We need the front half of the cover round a delivery robot's base; a rear half meets it in the plane of the axle. Heights are from the floor, distances from the base's centre.

Inside it are a deck, radius 243.5 at 196 to 199, and a bottom plate, radius 232 at 68 to 73. A light band stands on the deck, and its lowest 10 mm should be hidden. Round wheel covers, 126 across, sit at each side, centred 114 up. The bumper fills heights 79 to 167, ends 92 ahead of the axle, and moves 6 back when pushed. The cover needs no screw holes: blocks bonded inside it are screwed on, four under the deck and three under the bottom plate.

At height 188, two sonar capsules of 10.8 look out at x ±13, and infrared sensors dipping 20° look out at x ±148 and ±164. A dark pane shows low down on each side, between x 124 and 192, up to height 67. Stay within 255 radius and at least 35 off the floor. Expect trolley knocks and mop water. 300 a year.

Knocks and mop water call for a tough plastic that doesn't rust, and 300 a year is too few for an injection tool of this size. So the shell is vacuum formed from ABS with a 3 mm wall, and its openings are routed afterwards.

The outside radius is 247 mm, which leaves 0.5 mm round the deck. Below height 105 the wall leans in by 10 degrees and still clears the bottom plate by about 5 mm. It runs from 42 to 209, so its top edge hides the foot of the light band.

The bumper's opening is 91 mm high, giving 1.5 mm above and below, and ends 2 mm behind the bumper when that is pushed in. Half-round notches leave 1.5 mm round the wheel covers. Slender strips stay between notch and opening, 19.5 mm wide, under each notch, 7.5 mm high, and between the opening and each pane's notch, 10.5 mm high. The infrared sensors get upright slots of 7 x 14 mm, because their beams slope down through the wall. The sonar holes are 11 mm, and two notches in the lower edge show the panes.

CAD program (build123d, mm):

```python
"""Front shell."""

import math
from functools import cache
from build123d import *

WALL = 3  # formed shells
SEAM = 0.8
BASE_R, BASE_BOTTOM, BASE_TOP = 247, 42, 209
CHIN_KNEE, CHIN_SLOPE = 105, 10  # below the knee the base draws in
CHIN_WINDOW_X, CHIN_WINDOW_TOP = (124, 192), 67  # notches in the chin's lower edge
SENSOR_Z, SONAR_X, SONAR_D = 188, 13, 11  # the round pair of holes in the middle
BEAM_X, BEAM_SLOT = (148, 164), (7, 14)  # the upright pairs at the sides
WHEEL_COVER_Z = 114
WHEEL_COVER_D = 126
BUMPER_Z = (79, 167)
BUMPER_END_Y = -92
BUMPER_TRAVEL, BUMPER_GAP = 6, (2, 1.5)  # the gap: behind it when it is pushed in, and over and under it


def tan(degrees):
    return math.tan(math.radians(degrees))


def on_wall(radius, angle, z, lean=0):
    """A place on a round wall: Z points out, Y up. A positive lean tips it to face upward."""
    return Rot(0, 0, angle) * Pos(0, -radius, z) * Rot(90 - lean, 0, 0)


def chin_radius(z):
    return BASE_R - (CHIN_KNEE - z) * tan(CHIN_SLOPE)


def inset(points, by):
    """A polyline moved to its left by so much."""
    ways = [(Vector(b) - Vector(a)).normalized() for a, b in zip(points, points[1:])]
    lefts = [Vector(-w.Y, w.X) for w in ways]
    return [tuple(Vector(p) + (a + b) * (by / (1 + a.dot(b))))[:2] for p, a, b in zip(points, [lefts[0], *lefts], [*lefts, lefts[-1]])]


def turned_body(outline, radii, wall):
    """A solid of revolution from (radius, height) points that rise. A corner radius is negative in a hollow."""
    points = inset(outline, wall)
    with BuildPart() as body:
        with BuildSketch(Plane.XZ) as profile:
            Polygon((0, points[0][1]), *points, *([(0, points[-1][1])] if points[-1][0] > 1 else []), align=None)
            for point, radius in zip(points[1:], radii):
                fillet(profile.vertices().sort_by_distance(point)[0], abs(radius - wall))
        revolve(axis=Axis.Z)
    return body.part.rotate(Axis.Z, 90)


def between(low, high):
    """All between two heights."""
    return Solid.make_box(800, 800, high - low, Plane((-400, -400, low)))


@cache
def base_body(wall=0):
    heel = BASE_BOTTOM + 2
    return turned_body([(chin_radius(heel) - 21, heel - 15), (chin_radius(heel), heel), (BASE_R, CHIN_KNEE), (BASE_R, BASE_TOP + 12)], (12, 280), wall)


WHEEL_NOTCH_R = WHEEL_COVER_D / 2 + 1.5


def base_half():
    with BuildPart() as shell:
        add(base_body())
        add(base_body(WALL), mode=Mode.SUBTRACT)
        add(between(BASE_BOTTOM, BASE_TOP), mode=Mode.INTERSECT)
        split(bisect_by=Plane.XZ.offset(SEAM / 2), keep=Keep.TOP)
        with BuildSketch(Plane.YZ):
            with Locations((0, WHEEL_COVER_Z)):
                Circle(WHEEL_NOTCH_R)
        extrude(amount=BASE_R + 5, both=True, mode=Mode.SUBTRACT)
    return shell.part


OPENING_END, OPENING_H = BUMPER_END_Y + BUMPER_TRAVEL + BUMPER_GAP[0], BUMPER_Z[1] - BUMPER_Z[0] + 2 * BUMPER_GAP[1]
ROUTED_R, FINE_ROUTED_R = 5.2, 3.2  # inside corners


def bumper_opening():
    """Seen from the side. A strip 19.5 wide stays between it and each wheel notch."""
    with BuildSketch() as opening:
        with Locations((OPENING_END, sum(BUMPER_Z) / 2)):
            RectangleRounded(BASE_R, OPENING_H, ROUTED_R, align=(Align.MAX, Align.CENTER))
    return opening.sketch


def chin_notches():
    """Seen from the front."""
    with BuildSketch() as notches:
        with Locations(*[(side * sum(CHIN_WINDOW_X) / 2, CHIN_WINDOW_TOP) for side in (-1, 1)]):
            RectangleRounded(CHIN_WINDOW_X[1] - CHIN_WINDOW_X[0], CHIN_WINDOW_TOP - BASE_BOTTOM + 7, ROUTED_R, align=(Align.CENTER, Align.MAX))
    return notches.sketch


def beam_slots():
    """Seen from the front: the front cliff sensors look out and down through them."""
    with BuildSketch() as slots:
        with Locations(*[(side * x, SENSOR_Z) for side in (-1, 1) for x in BEAM_X]):
            RectangleRounded(*BEAM_SLOT, FINE_ROUTED_R)
    return slots.sketch


SONAR = on_wall(BASE_R, 0, SENSOR_Z)
SONAR_HOLES = [SONAR * Pos(x, 0) for x in (-SONAR_X, SONAR_X)]

with BuildPart() as shell:
    add(base_half())
    with BuildSketch(Plane.YZ):
        add(bumper_opening())
    extrude(amount=BASE_R + 5, both=True, mode=Mode.SUBTRACT)
    with BuildSketch(Plane.XZ):
        add(chin_notches())
        add(beam_slots())
    extrude(amount=BASE_R + 5, mode=Mode.SUBTRACT)
    with Locations(*SONAR_HOLES):
        Hole(SONAR_D / 2, 10)

result = shell.part
```
